A bleed valve lets room air into a vacuum pump's inlet once the set vacuum is reached. This part joins the valve to the pump's manifold and stops the valve's disc when it opens. Heights run outward from the manifold's face, z = 0.

- Manifold, aluminium: G1 1/2 female port, 19 mm deep. Its mouth is 50 mm across and narrows to a 48.5 mm seat, 4.5 mm deep, for an O-ring 44 × 2.5.
- Valve body, aluminium: its end lies at z 6. Female thread M52 × 1.5 from z 6 to 16.
- Disc: 42 mm across, inner face at z 25.5 when shut. It must stop after 4.5 mm, with at least 550 mm² still open past the stop.
- An 18 mm spring and the bleed air pass through the middle.
- Up to 80 kPa pushes the disc onto its stop.
- It's tightened with a spanner. Yearly need: 2,000.

Both neighbours are aluminium, and aluminium threads tend to seize in each other. Brass C360 avoids that and turns quickly. The part starts as 60 mm hexagon bar, so the spanner flats are there already. The 6 mm hexagon left between the threads sets the body's place and covers the port's 50 mm mouth by 5 mm at the flats.

Behind the G1 1/2 thread, a 44.5 mm neck leaves 2 mm in the seat for the 2.5 mm O-ring, a 20% squeeze.

The outer end is a crown up to z 21, which is 25.5 − 4.5. It is 44 mm outside and 38 mm inside, so the 42 mm disc rests on it by 2 mm. A plain ring would shut the valve just when it should be open. Two crossing cuts, 24 mm wide and 6 mm deep, make four openings of 4 × 24 × 6 = 576 mm² in all.

The part in build123d (millimetres):

```python
"""Valve nipple."""

from build123d import *

G1_5 = 47.8
VALVE_THREAD = 52
GLAND_W = 4.5
GLAND_IN = 44.5
PORT_WALL = 15
VALVE_HEX = 60
HEX_T = 6
NIPPLE_BORE = 38
NIPPLE_TOP = 15
CROWN_D, CROWN_SLOT, RELIEF_W = 44, 24, 2.5
SEAT_Z = 28
DISC_T = 2.5
DISC_LIFT = 4.5
CROWN_TOP = SEAT_Z - DISC_T - DISC_LIFT
UP = (Align.CENTER, Align.CENTER, Align.MIN)


def turned(*points):
    with BuildPart() as solid:
        with BuildSketch(Plane.XZ):
            Polygon(*points, align=None)
        revolve(axis=Axis.Z)
    return solid.part


def stud_end():
    """A G1 1/2 thread and the neck for its O-ring, under a shoulder at z = 0."""
    return [(G1_5 / 2 - 1.5, -PORT_WALL), (G1_5 / 2, 1.5 - PORT_WALL), (G1_5 / 2, -GLAND_W), (GLAND_IN / 2, -GLAND_W), (GLAND_IN / 2, 0)]


def nipple_profile():
    r, neck, corner = VALVE_THREAD / 2, VALVE_THREAD / 2 - 1.2, VALVE_HEX / 2 + 4
    return [*stud_end(), (corner, 0), (corner, HEX_T), (neck, HEX_T), (neck, HEX_T + RELIEF_W), (r, HEX_T + RELIEF_W), (r, NIPPLE_TOP - 1), (r - 1, NIPPLE_TOP),
            (CROWN_D / 2, NIPPLE_TOP), (CROWN_D / 2, CROWN_TOP)]


def hexagon(flats, z0, z1):
    with BuildPart() as prism:
        with BuildSketch(Plane.XY.offset(z0)):
            RegularPolygon(flats / 2, 6, major_radius=False)
        extrude(amount=z1 - z0)
    return prism.part


with BuildPart() as nipple:
    add(turned((NIPPLE_BORE / 2, -PORT_WALL), *nipple_profile(), (NIPPLE_BORE / 2, CROWN_TOP)))
    add(hexagon(VALVE_HEX, -PORT_WALL, CROWN_TOP), mode=Mode.INTERSECT)
    with Locations((0, 0, NIPPLE_TOP)), PolarLocations(0, 2, angular_range=180):  # the open disc rests on the crown, and air passes its slots
        Box(VALVE_HEX, CROWN_SLOT, CROWN_TOP, align=UP, mode=Mode.SUBTRACT)

result = nipple.part
```
